A small stepper turns a camera by driving this gear round a fixed acetal ring of 88 teeth, module 0.8, 20° pressure angle, at 44.06 mm between axes. The camera must turn once for four turns of the motor, with up to 65 mN·m about its own axis. Heights are from the motor's mounting face. The 4 mm shaft has a flat 0.5 mm deep and ends at 15 mm. The ring's teeth span 9 to 15 mm. A floor reaches up to 3 mm, and on it four screw heads stand 2 mm high, none nearer than 9.4 mm to the shaft's axis. It runs dry, must come off for a motor change, and is wanted 150 times a year.

A ratio of four against 88 teeth gives 22 teeth and a pitch circle of 17.6 mm. The tooth force is 0.065 / 4 / 0.0088 = 1.8 N, so strength hardly matters. What counts is a true bore and dry running on acetal. Free-cutting brass gives both: turned and reamed from bar, then hobbed.

The teeth are 6 mm wide, matching the ring. They are cut thin by 0.08 mm in all on the pitch line of both gears, shared equally, so the pair turns freely.

A set screw through the teeth would spoil the mesh, so a hub 11 mm across and 5.5 mm long hangs below them. It ends 0.5 mm above the floor and passes inside the screw heads. An M3 thread crosses it at mid-length. From the shaft's flat to the hub's outside is 4 mm, so a 4 mm set screw ends flush and nothing sticks out as it turns.

CAD program (build123d, mm):

```python
"""Pan pinion. Its z = 0 is the lower face of the teeth, 9 mm above the motor's mounting face."""

import math
from build123d import *

MODULE = 0.8
PINION_TEETH = 22
BACKLASH = 0.08
GEAR_WIDTH = 6
PINION_HUB, PINION_BORE = (11, 5.5), 4
ON_FLOOR = (Align.CENTER, Align.CENTER, Align.MIN)
HANGING = (Align.CENTER, Align.CENTER, Align.MAX)


def polar(radius, angle):
    return radius * math.cos(math.radians(angle)), radius * math.sin(math.radians(angle))


def gear_outline(teeth):
    """Involute teeth of 20 degrees, one of them centred on +x."""
    pitch_r = MODULE * teeth / 2
    base_r, root_r, tip_r = pitch_r * math.cos(math.radians(20)), pitch_r - 1.25 * MODULE, pitch_r + MODULE

    def involute(r):
        angle = math.acos(min(base_r / r, 1))
        return math.tan(angle) - angle

    def half_angle(r):
        return math.degrees((math.pi * MODULE - BACKLASH) / (4 * pitch_r) + involute(pitch_r) - involute(r))

    radii, step = (root_r, pitch_r, tip_r), 360 / teeth
    edges = []
    for k in range(teeth):
        up = [polar(r, k * step - half_angle(r)) for r in radii]
        down = [polar(r, k * step + half_angle(r)) for r in reversed(radii)]
        edges += [Edge.make_three_point_arc(*up), Edge.make_line(up[-1], down[0]), Edge.make_three_point_arc(*down),
                  Edge.make_line(down[-1], polar(root_r, (k + 1) * step - half_angle(root_r)))]
    return Face(Wire(edges))


teeth = PINION_TEETH
width = GEAR_WIDTH
bore = PINION_BORE

hub_d, hub_length = PINION_HUB
with BuildPart() as gear:
    extrude(gear_outline(teeth), amount=width, dir=(0, 0, 1))
    Cylinder(hub_d / 2, hub_length, align=HANGING)
    Hole(bore / 2)
    with Locations(Pos(0, 0, -hub_length / 2) * Rot(0, 90, 0)):
        Cylinder(1.5, hub_d / 2, align=ON_FLOOR, mode=Mode.SUBTRACT)

result = gear.part
```
